Small links of 1 mm plastic sheet must pivot on M2 screws, and the assembler must be able to tighten each nut fully without locking the joint. Design the bearing piece that makes this possible.

At each joint the screw passes through one link, or a spacer on it, which stays clamped, and through a second link, which must turn. The turning link has a 3 mm hole, and its sheet varies between 0.9 and 1.1 mm. A nut or screw head 4 mm wide closes the joint on its outer side. The clamped side offers a flat face at least 4 mm across.

Load reaches 17 N when the machine is held and is far lower in use. The links swing through up to 55°, some 50 times a minute, dry. There are 18 joints in each product and 1,000 products a year.

The screw's clamping force needs a path that bypasses the turning link. A flanged bush gives it one: the nut or screw head presses on the end of the barrel, and the link stays free on the outside.

The barrel must be longer than the thickest sheet. At 1.15 mm, held to ±0.02 mm, it leaves 0.03 mm of end play on 1.1 mm sheet and 0.27 mm on 0.9 mm sheet. Its diameter of 2.9 mm runs in the 3 mm hole with 0.1 mm of play, and the 2.1 mm bore clears M2. At 17 N the sheet sees 17/(2.9 × 1), or about 6 MPa.

The flange is 4.5 mm across and 0.3 mm thick. It keeps the two links apart and spreads the clamping force.

I choose C360 brass, which cuts cleanly and runs dry against plastic. At 18,000 a year the bush is turned, drilled and parted from bar in one chucking, so that shoulder and end keep their distance. A 0.1 mm chamfer helps the link on.

The model, in CadQuery:

```python
"""Joint bush. The screw clamps it against one link; its barrel is longer than the other link is thick"""

import cadquery as cq

T = 1  # PVC sheet
SCREW_HOLE = 2.1  # for M2
BUSH_D, BUSH_FLANGE_D, BUSH_FLANGE_T = 2.9, 4.5, 0.3  # the free link turns on it
BUSH_CHAMFER = 0.1
BUSH_PLAY = 0.15  # end play of the free link, more than the sheet's thickness strays
BUSH_L = BUSH_FLANGE_T + T + BUSH_PLAY

result = (
    cq.Workplane("XY")
    .circle(BUSH_FLANGE_D / 2)
    .extrude(BUSH_FLANGE_T)
    .union(cq.Workplane("XY").circle(BUSH_D / 2).extrude(BUSH_L))
    .faces(">Z")
    .edges()
    .chamfer(BUSH_CHAMFER)
    .faces(">Z")
    .workplane()
    .hole(SCREW_HOLE)
)
```
